- Closes the drive end of a 25 t rail cart's welded steel frame and carries its two towing eyes.
- Datum: the deck's underside and the cart's centre plane. Everything below ends on the plate's inner face unless stated.
- Deck: lies on the top edge and oversails the outer face by 5.
- Side channels: 140 deep, outer faces at ±1,370.
- Girder webs: 12.7 thick, middles at ±614 and ±876, 226 deep.
- Two ribs: 12.7 thick at ±200, 200 deep.
- Towing eyes: upright plates on the outer face at ±60, from 10 to 170 below the deck, each with a 60 wide gusset on its outboard side.
- Load: 10 kN towing pull in all, jerks included.
- The drive sits behind the middle and is looked at from this end.
- Indoor plant, 40 a year.

The plate has to cover every member that ends on it, so its lower edge follows their depths. It is 140 deep at the tips for the channels and 260 deep from 580 to 830 each side, which covers the inner 226 webs with room for a weld. The outer webs stand on the taper, where the plate is still at least 248 deep and leaves 22 for the weld. Between the ribs 200 is enough, so the edge rises there in a shallow arch and leaves the drive easier to see.

I check the pull on the 200-deep middle, taken as a beam between the ribs and ignoring the deck's help. Each eye pulls 5 kN at 134 from the nearer rib, so bending is 0.67 kN m. With 12.7 plate the modulus is 200 x 12.7² / 6 = 5,400 mm³, giving 124 MPa. S235 carries that.

One laser-cut piece, 2,740 long, needs no bends or joints. Between the tips, the corners of the lower edge are blended at 300 radius.

The part in FreeCAD (millimetres):

```python
"""Drive end plate."""

import math

import FreeCAD as App
import Part
from FreeCAD import Vector

DECK_W = 2750
PLATE = 12.7
LIP = 5
EDGE_H = 140
END_DEPTH, TAPER_X = 260, 830  # end plates, from the deck's underside
ARCH_DEPTH, ARCH_TOP_X, ARCH_FOOT_X = 200, 235, 580
SIDE_X = DECK_W / 2 - LIP


def mirrored(half):
    """A symmetric outline from its right half."""
    return [*half, *[(-x, y) for x, y in reversed(half)]]


def cut_plate(corners, thickness, rounds=()):
    """A flat piece about its middle plane. rounds: x, y, r of corners."""
    radii = {(x, y): r for x, y, r in rounds}
    points = [Vector(x, y, -thickness / 2) for x, y in corners]
    edges = []
    starts, ends = [], []
    for i, corner in enumerate(points):
        r = radii.get(corners[i])
        if r is None:
            starts.append(corner)
            ends.append(corner)
            edges.append(None)
            continue
        back = (points[i - 1] - corner).normalize()
        ahead = (points[(i + 1) % len(points)] - corner).normalize()
        half_angle = back.getAngle(ahead) / 2
        setback = r / math.tan(half_angle)
        start = corner + back * setback
        end = corner + ahead * setback
        middle = corner + (back + ahead).normalize() * (r / math.sin(half_angle) - r)
        starts.append(start)
        ends.append(end)
        edges.append(Part.Arc(start, middle, end).toShape())

    outline = []
    for i, arc in enumerate(edges):
        outline.append(Part.LineSegment(ends[i - 1], starts[i]).toShape())
        if arc is not None:
            outline.append(arc)
    return Part.Face(Part.Wire(outline)).extrude(Vector(0, 0, thickness))


END_TIP = [(SIDE_X, 0), (SIDE_X, -EDGE_H), (TAPER_X, -END_DEPTH)]

blends = [(s * x, -depth, 300) for s in (-1, 1) for x, depth in ((TAPER_X, END_DEPTH), (ARCH_FOOT_X, END_DEPTH), (ARCH_TOP_X, ARCH_DEPTH))]

result = cut_plate(mirrored([*END_TIP, (ARCH_FOOT_X, -END_DEPTH), (ARCH_TOP_X, -ARCH_DEPTH)]), PLATE, rounds=blends)
Part.show(result)
```
